This is the push button for the mains switch of a party-food machine, worked by a finger with about 5 N; we need 1,000 a year. It moves in a fixed ring with a 40.4 mm bore, 5 mm deep. All depths here run from the ring's front face. The switch's plunger lies on the ring's axis and travels 3 mm. Its 3.3 mm square tip starts at 10 mm and steps out to a 5 mm square shoulder at 15.5 mm. Between ring and switch the machine's skin lies about 9 mm deep on the axis, with a slot some 11 mm wide for whatever reaches the plunger. The skin stands nearly upright and curves back to left and right: 18 mm to either side of the axis it lies about 10.1 mm deep. The ring is fitted after the button, which goes in through the ring's 43.3 mm seat. The button must not come out through it if the plunger lets go.

A 39.2 mm cap leaves 0.6 mm all round in the ring, so a push off centre does not jam it. The face rests 0.5 mm behind the ring's front and is 2 mm thick, with a 1.5 mm skirt to keep it stiff.

A 6.5 mm stem, 15 mm long from the face, passes the slot. Its end has a square socket that presses onto the plunger's tip, and its end face lands on the plunger's shoulder. The finger's push therefore goes straight into the shoulder and does not drive the press fit deeper.

Two lugs at the skirt's rear reach out to a radius of 21.1 mm, 0.9 mm more than the ring's bore. They lie 0.3 mm behind the ring, so the button stays in even if it comes off the plunger. Across their corners they measure 42.5 mm and pass the ring's seat.

The lugs must point left and right, where the skin curves back: with the button fully in they reach 9.5 mm deep and clear the skin by 0.6 mm. The square socket would also go on a quarter turn round, and the upper lug would then hit the skin about 0.4 mm before the end of the travel.

All of this comes out of one ABS moulding that parts at the skirt.

The part in CadQuery (millimetres):

```python
"""Button. The face lies on z = 0, the stem points down."""

import math
import cadquery as cq

DRAFT = 1
BUTTON_R = 19.6
BUTTON_DEEP = 4.8
BUTTON_STEM_D = 6.5
BUTTON_STEM_L = 15
BUTTON_LUG = (3, 5, 1.2)
TRIM_WALL = 2
PLUNGER = 3.3


def lathed(points):
    """A solid of revolution about z through (r, z) points."""
    return cq.Workplane("XZ").polyline(points).close().revolve(360, (0, 0, 0), (0, 1, 0))


def taper(d, z0, z1, draft=DRAFT):
    """A round boss or core pin, d across at z0, that grows toward z1."""
    return lathed([(0, z0), (d / 2, z0), (d / 2 + abs(z1 - z0) * math.tan(math.radians(draft)), z1), (0, z1)])


button = (
    lathed([(0, 0), (BUTTON_R - 0.1, 0), (BUTTON_R, -BUTTON_DEEP), (BUTTON_R - 1.5, -BUTTON_DEEP), (BUTTON_R - 1.6, -TRIM_WALL), (0, -TRIM_WALL)])
    .faces(">Z")
    .edges()
    .fillet(1.2)
)
button = button.union(taper(BUTTON_STEM_D, -BUTTON_STEM_L, -1))

# lugs behind the ring keep it in
lugs = (
    cq.Workplane("XY", origin=(0, 0, -BUTTON_DEEP))
    .pushPoints([(s * BUTTON_R, 0) for s in (1, -1)])
    .rect(BUTTON_LUG[0], BUTTON_LUG[1])
    .extrude(-BUTTON_LUG[2])
)
button = button.union(lugs)

# takes the switch's square plunger
socket = (
    cq.Workplane("XY", origin=(0, 0, -BUTTON_STEM_L))
    .rect(PLUNGER, PLUNGER)
    .extrude(BUTTON_STEM_L - TRIM_WALL, taper=0.5)
)
button = button.cut(socket)

result = button
```
